We need the large gear that turns a steered wheel of a delivery robot, 200 a year. It sits on a vertical kingpin; heights are from the kingpin's 35 mm shoulder. The seat is 27.98 mm in diameter, with a key 6 wide and 12 long, centred 7.5 up and standing 2.5 mm proud. A bearing's inner ring comes down at 16 mm and clamps the gear; the outer ring begins at 42.5 mm diameter and must stay free.

The hardened pinion has 20 teeth, module 1.5, 20 degrees. Its axis is 60 mm away and it spans -1 to 13 mm. Ratio 3:1. Torque at the gear is 10 N m, 20 at peak, over ±90 degrees.

The greased pocket is 97 mm across. Its roof, at 16 mm, has an arc groove 7 wide and 5 deep at 35 mm radius, for a hard stop at ±95 degrees. With the wheel straight ahead, the groove's middle lies 90 degrees clockwise from the key, seen from above.

Three to one on a 20-tooth pinion gives 60 teeth, a 90 mm pitch circle and a 93 mm tip circle, which leaves 2 mm to the pocket's wall. At 20 N m the teeth carry 20 / 0.045 = 444 N. A 12 mm face lies inside the pinion's width, and the load is light, so I case-harden 16MnCr5 for wear against the hard pinion rather than for strength.

The blank is turned, drilled, broached and hobbed; the bore is ground after hardening. The teeth are thinned 0.1 mm for play.

A 38 mm hub rises to 16 mm, so the bearing clamps it and the outer ring stays clear by more than 2 mm. A 6 mm hole at 35 mm radius takes a spring pin that runs in the groove. At peak torque the pin sees 571 N. Four 14 mm holes lighten the disc. The keyway's corners have 0.5 mm radii and the hub's root 0.8, against cracks in the quench.

CAD program (CadQuery, mm):

```python
"""Steering gear."""

from math import acos, cos, radians, sin, tan
import cadquery as cq

MODULE = 1.5
GEAR_TEETH = 60
BACKLASH = 0.1
GEAR_W, GEAR_HUB_H, GEAR_HUB_D, GEAR_BORE, GEAR_KEY = 12, 16, 38, 28, 6
STOP_R = 35
STOP_D = 6


def tooth_gaps(teeth):
    """The gaps of a 20 degree involute gear with a tooth on +x."""
    pitch, tip, root = MODULE * teeth / 2, MODULE * (teeth / 2 + 1), MODULE * (teeth / 2 - 1.25)
    base = pitch * cos(radians(20))

    def involute(a):
        return tan(a) - a

    def half(r):
        return radians(90 / teeth) + BACKLASH / 2 / pitch - involute(radians(20)) + involute(acos(min(base / r, 1)))

    def point(r, s, share=1):
        return (r * cos(half(r) * share), s * r * sin(half(r) * share))

    low = root + 0.4 * MODULE
    radii = [low + (tip + 0.2 - low) * k / 4 for k in range(5)]
    right, left = [[point(r, s) for r in radii] for s in (-1, 1)]
    bottom = [point(root + 0.1 * MODULE, 1, 0.66), point(root, 0), point(root + 0.1 * MODULE, -1, 0.66), point(low, -1)]
    gap = (
        cq.Workplane("XY")
        .moveTo(*right[0])
        .spline(right[1:], includeCurrent=True)
        .lineTo(*left[-1])
        .spline(left[-2::-1], includeCurrent=True)
        .spline(bottom, includeCurrent=True)
        .wire()
        .extrude(GEAR_W)
        .val()
    )
    turns = [360 * (k + 0.5) / teeth for k in range(teeth)]
    return cq.Workplane(
        obj=cq.Compound.makeCompound(
            [gap.moved(cq.Location((0, 0, 0), (0, 0, 1), a)) for a in turns]
        )
    )


GEAR_KEYWAY = GEAR_BORE / 2 + 2.8
KEYWAY_R, GEAR_HUB_R = 0.5, 0.8  # against cracks in the quench
LIGHTENING_D, LIGHTENING_PCD, LIGHTENING_HOLES = 14, 59, 4

tip, bore, hub = MODULE * (GEAR_TEETH / 2 + 1), GEAR_BORE / 2, GEAR_HUB_D / 2

blank = (
    cq.Workplane("XZ")
    .moveTo(bore + 0.5, 0)
    .lineTo(tip, 0)
    .lineTo(tip, GEAR_W)
    .lineTo(hub + GEAR_HUB_R, GEAR_W)
    .tangentArcPoint((hub, GEAR_W + GEAR_HUB_R), relative=False)
    .lineTo(hub, GEAR_HUB_H)
    .lineTo(bore + 0.5, GEAR_HUB_H)
    .lineTo(bore, GEAR_HUB_H - 0.5)
    .lineTo(bore, 0.5)
    .close()
    .revolve(360, (0, 0), (0, 1))
)

keyway = (
    cq.Workplane("XY")
    .center(0, GEAR_KEYWAY / 2)
    .rect(GEAR_KEY, GEAR_KEYWAY)
    .extrude(GEAR_HUB_H)
    .edges("|Z")
    .fillet(KEYWAY_R)
)

lightening = (
    cq.Workplane("XY")
    .polarArray(LIGHTENING_PCD / 2, 45, 360, LIGHTENING_HOLES)
    .circle(LIGHTENING_D / 2)
    .extrude(GEAR_W)
)

stop = cq.Workplane("XY").center(STOP_R, 0).circle(STOP_D / 2).extrude(GEAR_W)

result = blank.cut(tooth_gaps(GEAR_TEETH)).cut(keyway).cut(lightening).cut(stop)
```
